We need the runway for a hand-pushed trolley on a jib crane, which is also the boom's lower member and must keep grinding dust off the treads. All lengths count from its inner end, which meets a 63.5 mm square upright: three posts of the same size hold it from above at 552, 1,136 and 1,738 mm, and M10 cross bolts at 100 and 2,028 mm hold rubber stops, 54 mm wide and 42 mm high, which go in from the outer end with their 55 mm spacers and reach 21 mm behind their bolts. The trolley has four 50 mm nylon wheels, 17 mm wide, centred 14.5 mm either side of the middle, with treads that taper 2° and are largest toward the middle; each carries 780 N, and the trolley's 10 mm thick hanger passes down between them and rises 30 mm above the axles; 800 a year, unmachined after welding.

Dust decides the shape: a 63.5 mm square section with the wheels inside, open only at the outer end and through a 13 mm slot below. The slot leaves 1.5 mm either side of the hanger.

It is roll formed from 4 mm S355 strip. The flanges come off the rolls ready to run on, with no lengthwise weld and no machining. They fall 2° toward the slot to match the treads, which centres the trolley.

Each wheel stands about 15 mm from the middle of the side wall. If its load spreads over 30 mm of flange, the stress is 780 × 15 / (30 × 4² / 6) = 146 MPa. A 3 mm strip would bend 2.4 times as far.

Inside, the section is 55.5 mm wide, so the stops and their 55 mm spacers slide in from the tip. The roof clears the hanger by 1.4 mm, so the trolley cannot jump.

The 11 mm bolt holes are punched at mid-height of the side walls, clear of the bends. The track is 2,078 mm long, which covers the outer stop's back.

CAD program (CadQuery, mm):

```python
"""Track."""

import math
import cadquery as cq

TUBE = 63.5
SPAN = 2580
OUTER_X = 470
TRACK_T, TRACK_R, SLOT, SLOPE = 4, 6, 13, 2  # wall, inner radius, slot, fall of the flanges
TRACK_X = OUTER_X + TUBE / 2
TRACK_L = SPAN - TRACK_X
TRACK_MID = (TUBE - TRACK_T) / 2  # from the axis to the middle of a wall
FALL = math.tan(math.radians(SLOPE))
STOP_ROOT, STOP_BACK, STOP_HOLE = 100, 50, 11  # an end stop on an M10 through bolt at each end; the inner one keeps the hook 250 off the frame
STOP_XS = (TRACK_X + STOP_ROOT, SPAN - STOP_BACK)

m, lip = TRACK_MID, -TRACK_MID - (TRACK_MID - SLOT / 2) * FALL
t = TRACK_T / 2
sin, cos = math.sin(math.radians(SLOPE)), math.cos(math.radians(SLOPE))

# half of the section, from the inside of the top wall round the lip to the outside
half = [
    (m - t, m - t),
    (m - t, -m - t * FALL + t / cos),
    (SLOT / 2 - t * sin, lip + t * cos),
    (SLOT / 2 + t * sin, lip - t * cos),
    (m + t, -m + t * FALL - t / cos),
    (m + t, m + t),
]
track = (
    cq.Workplane("YZ")
    .polyline(half + [(-y, z) for y, z in reversed(half)])
    .close()
    .extrude(TRACK_L)
)
track = track.edges("|X").filter(lambda e: SLOT < abs(e.Center().y) < m).fillet(TRACK_R)
track = track.edges("|X").filter(lambda e: abs(e.Center().y) > m).fillet(TRACK_R + TRACK_T)

stop_holes = (
    cq.Workplane("XZ")
    .pushPoints([(x - TRACK_X, 0) for x in STOP_XS])
    .circle(STOP_HOLE / 2)
    .extrude(TUBE, both=True)
)

result = track.cut(stop_holes)
```
